Each of 300 tugs a year needs one pin that rises from the deck into a trolley's catch plate. It stands on a block, 25 mm thick with a 20 mm hole, which moves it up and down by 50 mm. Heights count from the block's top in its low position. A linear ball bush for a 30 mm shaft guides the pin from 52 to 175. The deck surface is at 191, and the pin must not stand above it when down.

The catch plate's underside is at 206, and its slot is 34 mm long in the direction of travel. The pin is pressed up against the plate while the tug creeps, and has to jump in by itself. A trolley can then snatch sideways with 785 N anywhere on the part that stands out. Dry indoor use, with dust from the floor.

Balls run on this pin, so it needs a hard, ground surface of exactly 30 mm. Hardened and ground shafting is sold that way. I cut it to length and turn only its ends, which leaves the running surface untouched.

It stands 189 mm above the block. Down, that is 2 mm under the deck; up, it reaches 33 mm past the catch plate's underside. The snatch can act 62 mm above the bush: 785 x 62 / 2,651 mm³ = 18 MPa. A 2 mm chamfer on the top edge helps it into the slot, which has 4 mm of play.

At the foot a 19.97 mm step enters the block, and the 30 mm shoulder stands on top. The step is 24.5 mm long, 0.5 mm short of the block, so that an M8 screw with a washer in the foot's thread clamps the block and not the step.

CAD program (CadQuery, mm):

```python
"""Tow pin. Its shoulder seats on z = 0."""

import cadquery as cq

PITCH = {3: 0.5, 4: 0.7, 5: 0.8, 6: 1, 8: 1.25, 10: 1.5}  # metric coarse
LEAD_IN, PIN_NOSE = 0.5, 2
DECK = 340
PIN_D = 30
PIN_TOP = DECK - 2
PIN_STEP = (20, 24.5)  # its shoulder stands on the block, and a screw draws it down
PIN_BLOCK_Z, PIN_BLOCK = 124, (84, 116, 25)


def blind_thread(body, size, depth):
    """A tapped hole whose tap drill goes three pitches deeper."""
    return body.cboreHole(size - PITCH[size], size, depth, depth + 3 * PITCH[size])


AXLE_THREAD = 18
PILOT_PLAY = 0.03
PIN_L, PIN_STEP_FIT = PIN_TOP - PIN_BLOCK_Z - PIN_BLOCK[2], PIN_STEP[0] - PILOT_PLAY

step = cq.Workplane("XY").circle(PIN_STEP_FIT / 2).extrude(-PIN_STEP[1]).faces("<Z").edges().chamfer(LEAD_IN)
pin = (
    cq.Workplane("XY")
    .circle(PIN_D / 2)
    .extrude(PIN_L)
    .faces(">Z")
    .edges()
    .chamfer(PIN_NOSE)
    .faces("<Z")
    .edges()
    .chamfer(LEAD_IN)
    .union(step)
)
pin = blind_thread(pin.faces("<Z").workplane(origin=(0, 0, 0)), 8, AXLE_THREAD)

result = pin
```
